- Friction layer in the upright swivel of a 6 kg touch screen. It lets a hand turn the screen and holds it where it is left.
- Below: an anodised aluminium post, 44 mm across, with a flat top. A boss 24 mm across and 1 mm high stands in its middle.
- A 5 mm stop pin rises 6 mm from that top, 17 mm from the axis.
- Above: a flat, blackened steel plate that covers the post top, with an arc slot for the pin, and turns 60 degrees.
- A disc spring clamps the joint with 1010 N. Screen and mount add 65 N and a tipping moment of 6.3 N m.
- The joint must not gape on one side, and the layer itself must not turn with the screen.
- Dry indoor use, no grease.
- One per station, 500 a year.

Load and moment together put the resultant 6.3 N m / 1075 N = 6 mm off the axis. A ring stays pressed all round only while that offset is below (R² + r²) / 4R. With the full 44 mm of the post and a 24.8 mm bore the limit is 7.2 mm, so I use all the width there is.

Acetal slides dry and smoothly between aluminium and steel. The mean pressure is only about 1 MPa over 1015 mm². A flat ring needs no more than laser cutting from sheet.

At 1.5 mm it stands 0.5 mm above the boss, so the clamping force goes through the ring and not through metal. The bore clears the boss by 0.4 mm all round. A 5.3 mm hole slips over the stop pin, which keeps the washer still, so that the sliding happens against the steel plate.

The model, in build123d:

```python
"""Swivel washer. Wide enough to stay loaded all round under the screen's overhang; the stop pin keeps it from turning"""

from build123d import *

CUT = Mode.SUBTRACT
POST_D = 44
FRICTION_T = 1.5
STOP_PIN_R = 17
STOP_PIN = (5, 18)
SWIVEL_SPIGOT = 24


def barrel(d, low, high, at=((0, 0),), mode=Mode.ADD):
    with Locations(*at), Locations((0, 0, (low + high) / 2)):
        Cylinder(d / 2, high - low, mode=mode)


def bore(d, low, high, at=((0, 0),)):
    barrel(d, low, high, at, CUT)


def make_tube(outside, inside, length):
    with BuildPart() as tube:
        barrel(outside, 0, length)
        if inside:
            bore(inside, 0, length)
    return tube.part


with BuildPart() as washer:
    add(make_tube(POST_D, SWIVEL_SPIGOT + 0.8, FRICTION_T))
    bore(STOP_PIN[0] + 0.3, 0, FRICTION_T, [(0, STOP_PIN_R)])

result = washer.part
```
